- The removable load deck of a driverless carrier. Boxes slide across it, so nothing may stand above its top.
- Datum: the deck's centre, at top level.
- It fills an opening of 525.6 × 350.6 mm with 10.8 mm corner radii. The surround is flush with the top.
- It rests on steel rails whose tops are 8 mm down: two lengthwise, 20 mm wide, centred at ±163; two crosswise, at 250 ahead and 258 behind.
- M6 threads wait in the lengthwise rails, at 0 and ±250 mm.
- It holds a bought folding handle at its centre, lying crosswise: flange 112 × 72 × 3, dish 94 × 53 below it, four M4 screws at 100 × 58.
- Load: 1,472 N, a payload set down hard.
- One person lifts it off for service.
- 200 a year.

Eight millimetres between rails and top can be filled with a bent sheet or a solid plate. I choose plate, because both the screw heads and the handle must be sunk. In 6061-T6 it weighs under 4 kg; in steel it would be almost three times that.

Take the whole load along the middle, between rails 306 mm apart: 1,472 × 306 / 4 = 113 N m. Beside the handle's pocket 448 mm of full plate remain, which gives 24 MPa.

The blank is laser cut to 524 × 349, so 0.8 mm is left all round, and is then milled. Counterbores 14 mm wide and 5 deep hide the M6 heads and leave 3 mm under them. The handle's pocket is 4.5 mm deep, so its flange ends 1.5 below the top.

The outer edges are broken by 0.3 mm for hands and boxes.

CAD program (FreeCAD, mm):

```python
"""Lid. x runs lengthwise. z = 0 is its underside, so the brief's datum, the centre of its top, lies at z = 8."""

import FreeCAD as App
import Part
from FreeCAD import Vector

LEFT, RIGHT = -1, 1
SIDES = (LEFT, RIGHT)
CLEARANCE = {3: 3.4, 4: 4.5, 5: 5.5, 6: 6.6, 8: 9, 10: 11}
EDGE_BREAK = 0.3  # on the cut edges that a hand meets, where the piece is too long for the tumbler
LID_L = 524
LID_W = 349
LID_T = 8
LID_R = 10
LID_SCREW_X, RAIL_U, LID_BORE_D, LID_BORE_H = 250, 163, 14, 5
LID_SCREWS = [(x, side * RAIL_U) for side in SIDES for x in (-LID_SCREW_X, 0, LID_SCREW_X)]
HANDLE_HOLES = [(x, y) for x in (-50, 50) for y in (-29, 29)]
HANDLE_CUT = (95, 54, 6)
HANDLE_POCKET, HANDLE_SUNK = (116, 76, 6.5), 4.5


def rounded_box(length, width, radius, z, height):
    """A box centred on the z axis, from z upwards, with rounded upright edges."""
    box = Part.makeBox(length, width, height, Vector(-length / 2, -width / 2, z))
    upright = [e for e in box.Edges if abs(e.CenterOfMass.z - (z + height / 2)) < 1e-6]
    return box.makeFillet(radius, upright)


def lid_blank():
    blank = rounded_box(LID_L, LID_W, LID_R, 0, LID_T)
    opening = rounded_box(*HANDLE_CUT, -1, LID_T + 2)
    return blank.cut(opening.rotated(Vector(0, 0, 0), Vector(0, 0, 1), 90))


pocket = rounded_box(*HANDLE_POCKET, LID_T - HANDLE_SUNK, HANDLE_SUNK + 1)
lid = lid_blank().cut(pocket.rotated(Vector(0, 0, 0), Vector(0, 0, 1), 90))
for x, y in HANDLE_HOLES:
    lid = lid.cut(Part.makeCylinder(CLEARANCE[4] / 2, LID_T + 2, Vector(y, x, -1)))
for x, y in LID_SCREWS:
    lid = lid.cut(Part.makeCylinder(LID_BORE_D / 2, LID_BORE_H + 1, Vector(x, y, LID_T - LID_BORE_H)))
    lid = lid.cut(Part.makeCylinder(CLEARANCE[6] / 2, LID_T + 2, Vector(x, y, -1)))
lid = lid.removeSplitter()

levels = sorted(lid.Faces, key=lambda f: f.CenterOfMass.z)
lid = lid.makeChamfer(EDGE_BREAK, levels[-1].Edges + levels[0].OuterWire.Edges)

result = lid
Part.show(result)
```
